This is the top half of the hull of a 44 g quadcopter that flies either way up. Heights (mm) are from its flat seam with the lower half; x and y from the centre, nose +x.

- Lower half: same outline (body 65×36, four hollow arms, 10.5 pods at (±35.4, ±35.4)), with a lip 0.8 high and 0.45 thick, set in by 0.55; holes for 1.2 screws at (±40, ±40); seats 2.9 wide, 1 deep, over screws from below at (±20, ±18.3).
- Motors: 7 mm cans in the pods, top at 8.3, pulling up 0.2 N; they need cooling air. Propeller hubs, 4.3 across, turn from 9.3 up.
- Hold down: four lamp flanges, 1.1 below the seam at (±25.5, ±24.4), and a door axle, 7.4 long, 0.1 below it at x=−30.
- A 5 mm nose lamp lies in the seam.

100,000 a year.

Most of the work here is locating and holding down, so one moulding should do it all. I choose ABS with a 1 mm wall, injection moulded and sprayed. Vents and pod windows open along the pull, so the mould needs no slides.

In each pod, four ribs centre the motor can and leave air gaps between them. The roof stops the can 0.2 mm above its top, so a long can doesn't hold the seam open. A 5.2 mm hole in the roof clears the hub.

The rim is stepped to take the lower lip with 0.1 mm of play. Spigots of 2.7 mm enter the 2.9 mm seats and hold the screws from below. Outside each pod, a lug with a 1.3 mm floor takes a screw from above.

Posts of 1 × 1.8 mm end 0.2 mm above the lamp flanges, between the legs. A rib at the tail ends at the seam and keeps the axle down. Notched ribs trap the nose lamp's flange.

The part in FreeCAD (millimetres):

```python
"""Upper shell. Its seam, the brief's height 0, lies at z = 17 here."""

import FreeCAD as App
import Part
from FreeCAD import Vector
from math import atan2, comb, cos, hypot, radians, sin, sqrt, tan

DIAGONAL, SEAM, WALL, RIB, DRAFT, RIB_DRAFT = 100, 17, 1, 0.9, 1.5, 0.6
NOSE_X, TAIL_X, HALF_W = 32.2, -33, 17.9
PLAN = [(NOSE_X, 0), (31.2, 6), (28.3, 10.5), (21, 13.7), (9, 16.7), (-7, HALF_W), (-21, 15.1), (-30.6, 7.5), (TAIL_X, 0)]
DOME = [(0, NOSE_X, TAIL_X, HALF_W), (6, 31.8, -32.7, 17.6), (10.3, 30, -32.5, 17), (11.6, 19.5, -22, 9.6), (11.7, 0, -8, 1.8)]
CANOPY = [(7.8, 0), (9.2, 3.4), (12.3, 5.3), (17.3, 5.9), (22, 5.8), (24.2, 6.6), (24, 8.5), (21.2, 10.9),
          (15.4, 13.8), (8, 15.5), (-6.5, 16.4), (-15.2, 15.4), (-23, 12.4), (-29, 6.8), (-31.2, 0)]
CANOPY_STEP = 0.3
VENT, VENTS, FIRST_VENT, VENT_STEP, VENT_DEPTH = (1.1, 2), 3, Vector(7.8, 14, 0), Vector(2, -0.6, 0), 8
TAIL_VENT = [(-27.5, 8.1), (-24.8, 8.2), (-21.6, 10.9), (-23.9, 11.2)]
ARM_LENGTH, ARM_TIP_R, ARM_ROOT_R, ARM_SWEEP, BLEND, POD_BLEND = 36, 2.6, 6.8, 3, 0.6, 0.3
LIP_T = 0.45
LIP_H = 0.8
PLAY = 0.1
POD_D = 10.5
POD_TOP = 26.5
ROOF_RISE = 0.5
ROOF_HOLE_R = 2.6
ROOF_R = 10
WINDOWS = 4
WINDOW_W = 2.3
WINDOW_DEPTH = 3
TOP_WINDOW_Z = 21.7
TOP_WINDOW_R = 3.6
LUG_X, LUG_D, LUG_H, LUG_FLOOR, RECESS_D = 6.6, 4, 2.7, 1.3, 2.5
MOTOR_D = 7
MOTOR_L = 20
MOTOR_Z = 5.3
LEAD_IN, LEAD_IN_ANGLE = 1, 20
ARM_LAMP_X = -14.7
ARM_LAMP_Z = 15.9
NOSE_LAMP_D = 5
NOSE_LAMP_X = 24.2
FLANGE_T = 1
POST, POST_TOP = (1, 1.8), 20.8
SCREW_L = 5
PILOT_D = 0.86
CLEAR_D = 1.4
ARM_SCREW_X = -23
BOSS_D = 2.8
TIP_ROOM = 0.55
SPIGOT = 1
WELL_Z = 14.8
HINGE_X = -30
AXLE_L = 7.4
POD_R = POD_D / 2
MOTOR_TOP = MOTOR_Z + MOTOR_L
POD_CEILING = MOTOR_TOP + 2 * PLAY  # a long can doesn't hold the seam open
CORNERS = [(1, 1), (-1, 1), (-1, -1), (1, -1)]
ORIGIN, UP = Vector(0, 0, 0), Vector(0, 0, 1)


def turn(angle):
    return App.Placement(ORIGIN, App.Rotation(UP, angle))


def shift(x):
    return App.Placement(Vector(x, 0, 0), App.Rotation())


PODS = [turn(45 + 90 * k) * shift(DIAGONAL / 2) for k in range(4)]
ARMS = [pod * turn(ARM_SWEEP * sx * sy) for pod, (sx, sy) in zip(PODS, CORNERS)]
ARM_SCREWS = [place * shift(ARM_SCREW_X) for place in ARMS]


def at(places, part):
    """Copies of a part at these places."""
    copies = []
    for place in places:
        copy = part.copy()
        copy.Placement = place * part.Placement
        copies.append(copy)
    return copies


def ring(radius, start=0):
    """Places around a pod's axis, one for each window."""
    return [turn(start + 360 / WINDOWS * k) * shift(radius) for k in range(WINDOWS)]


def pod_r(z):
    return POD_R - abs(z - SEAM) * tan(radians(DRAFT))


def rib(length, width, tip, root, corner=0, angle=RIB_DRAFT):
    """A rib, or the steel that forms a window: this size at height tip, wider by the draft at height root."""
    grow = abs(root - tip) * tan(radians(angle))

    def wedge(size, reach):
        half = size / 2
        side = [(-half, tip), (half, tip), (half + grow, root), (-half - grow, root), (-half, tip)]
        face = Part.Face(Part.makePolygon([Vector(x, -reach, z) for x, z in side]))
        return face.extrude(Vector(0, 2 * reach, 0))

    form = wedge(length, width).common(wedge(width, length).rotated(ORIGIN, UP, 90))
    if corner:
        form = form.makeFillet(corner, [edge for edge in form.Edges if edge.BoundBox.ZLength > PLAY])
    return form


def boss(d, tip, root, angle=DRAFT):
    """The same, but round."""
    height = abs(root - tip)
    root_r = d / 2 + height * tan(radians(angle))
    return Part.makeCone(d / 2, root_r, height, Vector(0, 0, tip), Vector(0, 0, root - tip))


def plan_spline():
    """Poles and knots of the cubic spline through PLAN, with unit tangents across the body at nose and tail."""
    points = [Vector(x, y, 0) for x, y in PLAN]
    spans = [(b - a).Length for a, b in zip(points, points[1:])]
    last = len(spans)

    # slopes that keep the curvature continuous
    slopes = [Vector(0, 1, 0)] + [Vector(0, 0, 0)] * (last - 1) + [Vector(0, -1, 0)]
    for _ in range(50):
        for i in range(1, last):
            h, g = spans[i - 1], spans[i]
            pull = (points[i] - points[i - 1]) * (3 * g / h) + (points[i + 1] - points[i]) * (3 * h / g)
            slopes[i] = (pull - slopes[i - 1] * g - slopes[i + 1] * h) * (0.5 / (h + g))

    poles = [points[0], points[0] + slopes[0] * (spans[0] / 3)]
    for i in range(1, last):
        near = points[i] + slopes[i] * (spans[i] / 3)
        far = points[i + 1] - slopes[i + 1] * (spans[i] / 3)
        poles.append(near - (far - near) * (spans[i - 1] / spans[i]))
    poles += [points[-1] - slopes[-1] * (spans[-1] / 3), points[-1]]
    return poles, [sum(spans[:i]) for i in range(last + 1)]


PLAN_POLES, PLAN_KNOTS = plan_spline()


def outline(nose, tail, half, z):
    """The body's plan, stretched to these sizes."""
    long = (nose - tail) / (NOSE_X - TAIL_X)
    mults = [4] + [1] * (len(PLAN_KNOTS) - 2) + [4]
    edges = []
    for side in (1, -1):
        poles = [Vector(nose + long * (p.x - NOSE_X), side * p.y * half / HALF_W, z) for p in PLAN_POLES]
        curve = Part.BSplineCurve()
        curve.buildFromPolesMultsKnots(poles, mults, PLAN_KNOTS, False, 3)
        edges.append(curve.toShape())
    return Part.Wire(edges)


def hull(levels, inset=0, steps=12):
    """Dome: outlines that follow Bezier curves of the levels, lofted. inset moves the skin inward."""
    weights = [[comb(4, i) * (k / steps) ** i * (1 - k / steps) ** (4 - i) for i in range(5)] for k in range(steps + 1)]
    rows = [[sum(w * v for w, v in zip(weight, column)) for column in zip(*levels)] for weight in weights]
    sections = []
    for k, (z, nose, tail, half) in enumerate(rows):
        rise, *runs = [abs(b - a) for a, b in zip(rows[max(k - 1, 0)], rows[min(k + 1, steps)])]
        steep, flat = atan2(min(runs), rise), atan2(max(runs), rise)
        side, drop = [inset * f((flat + steep) / 2) / cos((flat - steep) / 2) for f in (cos, sin)]
        sections.append(outline(nose - side, tail + side, half - side, SEAM + z - drop if k else SEAM))
    return Part.makeLoft(sections, True, False, False, 8)


def step(inset, height):
    """All that lies so far inside the seam's outline: the room for the lower shell's lip."""
    tip, root = ARM_TIP_R - inset, ARM_ROOT_R - inset
    arm_plan = Part.makePolygon([
        Vector(0, -tip, SEAM),
        Vector(0, tip, SEAM),
        Vector(-ARM_LENGTH, root, SEAM),
        Vector(-ARM_LENGTH, -root, SEAM),
        Vector(0, -tip, SEAM),
    ])
    body_plan = outline(NOSE_X - inset, TAIL_X + inset, HALF_W - inset, SEAM)
    body_step, arm_step = [Part.Face(plan).extrude(UP * height) for plan in (body_plan, arm_plan)]
    pod_step = Part.makeCylinder(POD_R - inset, height, Vector(0, 0, SEAM + height), Vector(0, 0, -1))
    return body_step.multiFuse(at(ARMS, arm_step) + at(ARMS, pod_step)).removeSplitter()


def arm(inset=0):
    """The upper half of a conical arm."""
    cone = Part.makeCone(ARM_TIP_R - inset, ARM_ROOT_R - inset, ARM_LENGTH, Vector(0, 0, SEAM), Vector(-1, 0, 0))
    above = Part.makeBox(
        3 * ARM_LENGTH, ARM_LENGTH, ARM_LENGTH, Vector(-1.5 * ARM_LENGTH, -ARM_LENGTH / 2, SEAM)
    )
    return cone.common(above)


def at_body(edge):
    """Is this where an arm meets the body?"""
    c = edge.CenterOfMass
    return c.z > SEAM + PLAY and 5 < abs(c.y) < 20


def at_pod(edge):
    """Is this where an arm meets its pod?"""
    c = edge.CenterOfMass
    return SEAM + PLAY < c.z < TOP_WINDOW_Z - 1 and 40 < hypot(c.x, c.y) < 48


def airframe():
    """Upper half of the body, arms and pods as one solid, blended where they meet."""
    form = hull(DOME).multiFuse(at(ARMS, arm())).removeSplitter()
    form = form.makeFillet(BLEND, [edge for edge in form.Edges if at_body(edge)])
    form = form.multiFuse(at(PODS, upper_pod())).removeSplitter()
    return form.makeFillet(POD_BLEND, [edge for edge in form.Edges if at_pod(edge)])


def pod_side():
    """Half of a pod's section, with a domed roof and a rounded rim."""
    rim_round = 0.4
    rim = Vector(0, pod_r(POD_TOP), POD_TOP)
    hole = Vector(0, ROOF_HOLE_R, POD_TOP + ROOF_RISE)
    chord = rim - hole
    outward = Vector(0, -chord.z, chord.y).normalize()
    roof_centre = (hole + rim) * 0.5 - outward * sqrt(ROOF_R**2 - (chord.Length / 2) ** 2)

    # the rounding touches the drafted wall and the roof
    draft = radians(DRAFT)
    wall = Vector(0, -sin(draft), cos(draft))
    inward = Vector(0, -cos(draft), -sin(draft))
    start = rim + inward * rim_round
    offset = start - roof_centre
    along = offset.dot(wall)
    slide = sqrt(along**2 - offset.dot(offset) + (ROOF_R - rim_round) ** 2) - along
    centre = start + wall * slide
    wall_end = centre - inward * rim_round
    roof_end = roof_centre + (centre - roof_centre) * (ROOF_R / (ROOF_R - rim_round))

    def arc(middle, radius, a, b):
        crown = middle + ((a - middle) + (b - middle)).normalize() * radius
        return Part.Arc(a, crown, b).toShape()

    lines = Part.makePolygon([
        hole,
        Vector(0, ROOF_HOLE_R, MOTOR_TOP - 1),
        Vector(0, 0, MOTOR_TOP - 1),
        Vector(0, 0, SEAM),
        Vector(0, POD_R, SEAM),
        wall_end,
    ])
    arcs = [arc(centre, rim_round, wall_end, roof_end), arc(roof_centre, ROOF_R, roof_end, hole)]
    return Part.Face(Part.Wire(lines.Edges + arcs))


def upper_pod():
    window = rib(WINDOW_DEPTH, WINDOW_W, TOP_WINDOW_Z, POD_TOP + 1, 1)
    sill = min(window.Faces, key=lambda face: face.CenterOfMass.z)
    window = window.makeFillet(0.85, sill.Edges)

    lug = boss(LUG_D, SEAM + LUG_H, SEAM).translated(Vector(LUG_X, 0, 0))
    recess = boss(RECESS_D, SEAM + LUG_FLOOR, SEAM + LUG_H).translated(Vector(LUG_X, 0, 0))
    return (
        pod_side()
        .revolve(ORIGIN, UP, 360)
        .cut(at(ring(TOP_WINDOW_R + WINDOW_DEPTH / 2), window))
        .fuse(lug)
        .cut(recess)
        .cut(Part.makeCylinder(CLEAR_D / 2, POD_TOP, Vector(LUG_X, 0, 0)))
        .removeSplitter()
    )


def upper_pod_room():
    """Four ribs with a lead-in centre the can's top, and cooling air passes between them."""
    return (
        boss(2 * (pod_r(POD_CEILING) - WALL), POD_CEILING, SEAM)
        .rotated(ORIGIN, UP, 180 / WINDOWS)  # the cone's closing edge goes into a rib
        .cut(at(ring(MOTOR_D / 2, 180 / WINDOWS), rib(3, RIB, SEAM, POD_CEILING)))
        .fuse(boss(MOTOR_D, POD_CEILING, SEAM, RIB_DRAFT))
        .fuse(boss(MOTOR_D, SEAM + LIP_H + LEAD_IN, SEAM + LIP_H, LEAD_IN_ANGLE))
        .removeSplitter()
    )


def hollow():
    """The room in half of the body, arms and pods; two notched ribs take the nose lamp's flange between them, and a third keys its flat."""
    far = SEAM + DOME[-1][0]
    room = (
        hull(DOME, WALL)
        .multiFuse(at(ARMS, arm(WALL)))
        .multiFuse(at(PODS, upper_pod_room()))
        .fuse(step(WALL - LIP_T - PLAY, LIP_H + PLAY))
        .removeSplitter()
    )
    flange_x = NOSE_LAMP_X + FLANGE_T / 2
    for way in (-1, 1):
        x = flange_x + way * (FLANGE_T + 2 * PLAY + RIB) / 2
        room = room.cut(rib(RIB, NOSE_LAMP_D + 3 * WALL, SEAM, far).translated(Vector(x, 0, 0)))
    key_y = -(NOSE_LAMP_D + RIB) / 2 - 1.5 * PLAY
    room = room.cut(rib(FLANGE_T + RIB, RIB, SEAM, far).translated(Vector(flange_x, key_y, 0)))
    back = Vector(-1, 0, 0)
    return (
        room
        .fuse(Part.makeCylinder(NOSE_LAMP_D / 2 + PLAY, 10, Vector(NOSE_LAMP_X + 10, 0, SEAM), back))
        .fuse(Part.makeCylinder(NOSE_LAMP_D / 2 - 0.5, 4, Vector(NOSE_LAMP_X + 2, 0, SEAM), back))
    )


def pilot(head_z, mouth):
    """The hole for a screw whose head bears at head_z and that points up."""
    return boss(PILOT_D, head_z + SCREW_L + TIP_ROOM, mouth, RIB_DRAFT).fuse(boss(PILOT_D, mouth + 0.3, mouth, 30))


def lamp_post():
    """Comes down between an arm lamp's legs and keeps its flange on the seat."""
    return rib(*POST, ARM_LAMP_Z + 2 * PLAY, POST_TOP).translated(Vector(ARM_LAMP_X, 0, 0))


def vent(corners):
    """The steel that forms a vent with these corners: it narrows downward from the dome's top."""
    inset = VENT_DEPTH * tan(radians(RIB_DRAFT))
    top = [Vector(x, y, SEAM + DOME[-1][0]) for x, y in corners]
    tip = []
    for before, corner, after in zip(top[-1:] + top[:-1], top, top[1:] + top[:1]):
        u, v = (before - corner).normalize(), (after - corner).normalize()
        tip.append(corner + (u + v) * (inset / u.cross(v).Length) - UP * VENT_DEPTH)
    return Part.makeLoft([Part.makePolygon(points + points[:1]) for points in (top, tip)], True, True)


def upper_skin():
    rim = Part.BSplineCurve()
    rim.interpolate(
        Points=[Vector(x, y, SEAM + WALL) for x, y in CANOPY[::-1] + [(x, -y) for x, y in CANOPY[1:-1]]],
        PeriodicFlag=True,
    )
    canopy = Part.Face(Part.Wire([rim.toShape()])).extrude(UP * 15)

    vents = [vent(TAIL_VENT)]
    for k in range(VENTS):
        c = FIRST_VENT + VENT_STEP * k
        vents.append(vent([(c.x + sx * VENT[0] / 2, c.y + sy * VENT[1] / 2) for sx, sy in CORNERS]))

    return (
        hull(DOME, -CANOPY_STEP)
        .common(canopy)
        .fuse(airframe())
        .cut(vents)
        .cut([part.mirror(ORIGIN, Vector(0, 1, 0)) for part in vents])
        .multiFuse(at(ARM_SCREWS, boss(BOSS_D - PLAY, SEAM - SPIGOT, SEAM)))  # spigots, which locate the lower shell
        .multiFuse(at(ARMS, lamp_post()))
        .removeSplitter()
    )


def upper_room():
    return (
        hollow()
        .cut(at(ARM_SCREWS, boss(BOSS_D, SEAM, SEAM + ARM_ROOT_R, RIB_DRAFT)))
        .multiFuse(at(ARM_SCREWS, pilot(WELL_Z, SEAM - SPIGOT)))
        # keeps the door's axle in its notch
        .cut(rib(RIB, AXLE_L - 2 * PLAY, SEAM, SEAM + DOME[-1][0]).translated(Vector(HINGE_X, 0, 0)))
        .cut(at(ARMS, lamp_post()))
    )


result = upper_skin().cut(upper_room()).removeSplitter()
Part.show(result)
```
